Two of these idlers sit on one shaft under a toy rover's tail, 200,000 a year in all, and each meshes at 16 mm centres with a 14-tooth pinion of module 1 and 20° on the rear axle. Measured outward from the face of the shaft's 7 mm collar, each has 8.0 mm of room before a fixed bearing tube, and a second 14-tooth pinion drives one of them over the first 5.2 mm. The shaft offers a hexagon 5 mm across flats; a child pushes the gears on in any position, yet both meshes must be in step, and the teeth take 37 N in the open air, dry and dusty.

Being in step matters most, since a child won't look for marks. Eighteen teeth on a hexagon make exactly three per flat, so every way of pushing the gear on gives the same tooth position. The socket opens from both faces and grips with three lands on each side, so either face can go first.

The gear is 7.5 mm wide and leaves 0.5 mm to the tube. Over the 5.2 mm of shared face, a tooth with full root fillets would see about 37/(5.2 × 1 × 0.31) = 23 MPa. These teeth run straight down to a root 1.5 mm thick, and 37 N acting 2.1 mm above it gives about 6 × 37 × 2.1/(5.2 × 1.5²) = 40 MPa. Acetal yields at about 65 MPa, so they hold, but not with much to spare for a notch: the root corners are drawn sharp, and need a radius of 0.3 mm before the mould is cut.

A solid blank would sink and distort. The gear has a 1.35 mm web, a 1 mm rim under the tooth roots and a 7.6 mm hub. It is gated in a well 0.5 mm deep in the hub's end, so the stub stays off the collar and the tube.

The model, in build123d:

```python
"""Transfer gear. Three teeth to each flat of its hexagon, so that it is in step however it is put on."""

import math
from build123d import *

WALL = 1.2
DRAFT = 1.0
RIB_DRAFT = 0.6
KEY_PLAY = 0.05
GRIP = 0.06
CRUSH, RIB_ROOT = 0.2, 0.35  # CRUSH is for V ribs, which this gear does not have; RIB_ROOT is how far behind the key's face a land is rooted
LEAD_IN = 0.3
BODY_Z = 50
WEB_T = 1.35  # the web between hub and rim
GEAR_KEY = 5  # across the flats of the coarse gears' keys
FINE, COARSE = 0.5, 1.0  # modules, 20 degree involute
TRANSFER_TEETH = 18
BACKLASH = {FINE: 0.1, COARSE: 0.2}
WHEEL_ADDENDUM, DEDENDUM = 1.1, {FINE: 1.35, COARSE: 1.25}  # in modules; this gear has the coarse dedendum and an addendum of 1
COARSE_W = 7.5
COARSE_HUB_D = 7.6
GEAR_RIM = 1
GATE_WELL_W, GATE_SINK = 2, 0.5  # the stub of a pin gate stays below the faces on which a gear seats and runs
COARSE_GATE_Y = -(GEAR_KEY + COARSE_HUB_D) / 4
CUT = Mode.SUBTRACT


def winding(points):
    return 1 if sum(a[0] * b[1] - a[1] * b[0] for a, b in zip(points, points[1:] + points[:1])) > 0 else -1


def outline(points):
    with BuildSketch() as sketch:
        Polygon(*points[::winding(points)], align=None)
    return sketch.sketch


def hexagon(across_flats):
    with BuildSketch() as sketch:
        RegularPolygon(across_flats / 2, 6, major_radius=False)
    return sketch.sketch


def flipped(points, x=-1, y=1):
    return [(x * u, y * v) for u, v in points]


def symmetric(half):
    return half + flipped(half)[::-1]


def slope(length, draft=RIB_DRAFT):
    return abs(length) * math.tan(math.radians(draft))


def rise(sketch, z0, z1, draft=DRAFT, mode=Mode.ADD):
    """Extrudes a sketch from z0 to z1, narrowing by the draft."""
    for face in sketch.faces():
        face = face if (face.normal_at().Z > 0) == (z1 > z0) else -face
        extrude(face.moved(Pos(0, 0, z0)), abs(z1 - z0), dir=(0, 0, z1 - z0), taper=draft, mode=mode)


def stack(sections, mode=Mode.ADD, at=Location()):
    """A ruled loft through (height, sketch) pairs."""
    return loft([sketch.face().moved(at * Pos(0, 0, z)) for z, sketch in sections], ruled=True, mode=mode)


def turned(section, at=(0, 0), mode=Mode.ADD, way=Location()):
    """Revolves (radius, height) points about the Z axis through at."""
    place = Pos(Vector(at)) * way
    return revolve(outline(section).face().moved(place * Rot(90, 0, 0)), Axis.Z.located(place), mode=mode)


def hole_ribs(places, z0, z1, grip, width=0.0, at=Location(), draft=0.0):
    """Ribs from a hole's mouth at z0 down to z1: flat lands of that width, or V ribs without one. Each place is (x, y, angle into the wall) on the peg's face."""
    way = math.copysign(1, z1 - z0)
    rows = [(z0 + way * LEAD_IN, RIB_ROOT - 0.1), *[(z, -grip / 2 - slope(z - z0, draft)) for z in (z0 + way * 3 * LEAD_IN, z1)]]
    sections = []
    for z, x in rows:
        root = width / 2 + (RIB_ROOT - x) * 0.8
        crest = [(x, width / 2, z), (x, -width / 2, z)] if width else [(x, 0, z)]
        sections.append(Wire.make_polygon([*crest, (RIB_ROOT, -root, z), (RIB_ROOT, root, z)]))
    rib = Solid.make_loft(sections, ruled=True)
    add([at * Pos(x, y) * Rot(0, 0, angle) * rib for x, y, angle in places])


def around(d, count):
    return [(*tuple(Vector(d / 2, 0).rotate(Axis.Z, angle))[:2], angle) for angle in range(90, 450, 360 // count)]


def hexagons(rows):
    return [(z, hexagon(size)) for z, size in rows]


def key_hole(across_flats, z0, z1, at=Location(), draft=0.0, once=False):
    """A hexagon socket with a lead-in at z0 and three lands; or, for what is pressed in once, with a V rib on every flat."""
    size, throat = across_flats + KEY_PLAY, z0 + math.copysign(LEAD_IN - 0.05, z1 - z0)
    stack(hexagons([(z0, size + 0.3), (throat, size), (z1, size - 2 * slope(z1 - z0, draft))]), CUT, at)
    if once:
        hole_ribs(around(across_flats, 6), z0, z1, CRUSH, at=at)
    else:
        hole_ribs(around(across_flats, 3), z0, z1, GRIP, 0.35 * across_flats, at, draft)


def teeth(module, count, shift=0.0):
    """An involute gear's outline, with a tooth on +X."""
    pitch, pressure = module * count / 2, math.radians(20)
    base, root = pitch * math.cos(pressure), pitch - module * (DEDENDUM[module] - shift)
    tip, start = pitch + module * (shift + (WHEEL_ADDENDUM if shift < 0 else 1)), max(base, root)
    thickness = module * (math.pi / 2 + 2 * shift * math.tan(pressure)) - BACKLASH[module] / 2

    def point(radius, side, tooth):
        roll = math.acos(min(base / radius, 1))
        half = thickness / (2 * pitch) + math.tan(pressure) - pressure - math.tan(roll) + roll
        angle = 2 * math.pi * tooth / count + side * half
        return radius * math.cos(angle), radius * math.sin(angle)

    edges = []
    for k in range(count):
        for side in (-1, 1):
            edges.append(Edge.make_three_point_arc(*(point(r, side, k) for r in (start, (start + tip) / 2, tip))))
            if start > root:
                edges.append(Edge.make_line(point(root, side, k), point(start, side, k)))
        edges += [Edge.make_line(point(tip, -1, k), point(tip, 1, k)), Edge.make_line(point(root, 1, k), point(root, -1, k + 1))]
    return Face(Wire(edges))


def ring_pocket(inner, outer, z0, z1):
    lean = slope(z1 - z0, 2)
    turned([(inner, z0), (outer, z0), (outer - lean, z1), (inner + lean, z1)], mode=CUT)


def webbed_gear(module, count, width, hub_d, shift=0.0):
    """Teeth on a rim, a web in the middle and a hub."""
    rim = module * (count / 2 - DEDENDUM[module] + shift) - GEAR_RIM
    deep = min((width - WEB_T) / 2, 2 * rim - hub_d)
    with BuildPart() as gear:
        rise(teeth(module, count, shift), 0, width, 0)
        ring_pocket(hub_d / 2, rim, 0, deep)
        ring_pocket(hub_d / 2, rim, width, width - deep)
    return gear.part


def gate_well(y, face):
    """A notch with radial sides across a hub's end at face, round its pin gate at y."""
    side = [(GATE_WELL_W / 2 * reach / y, reach) for reach in (y - WALL, y + WALL)]
    rise(outline(symmetric(side)), face, face - GATE_SINK, 10, CUT)


def point(centre, x):
    return [x, centre.X, centre.Y + BODY_Z]


with BuildPart() as gear:
    add(webbed_gear(COARSE, TRANSFER_TEETH, COARSE_W, COARSE_HUB_D))
    for face in (0, COARSE_W):
        key_hole(GEAR_KEY, face, COARSE_W / 2)
    gate_well(COARSE_GATE_Y, COARSE_W)

result = gear.part
```
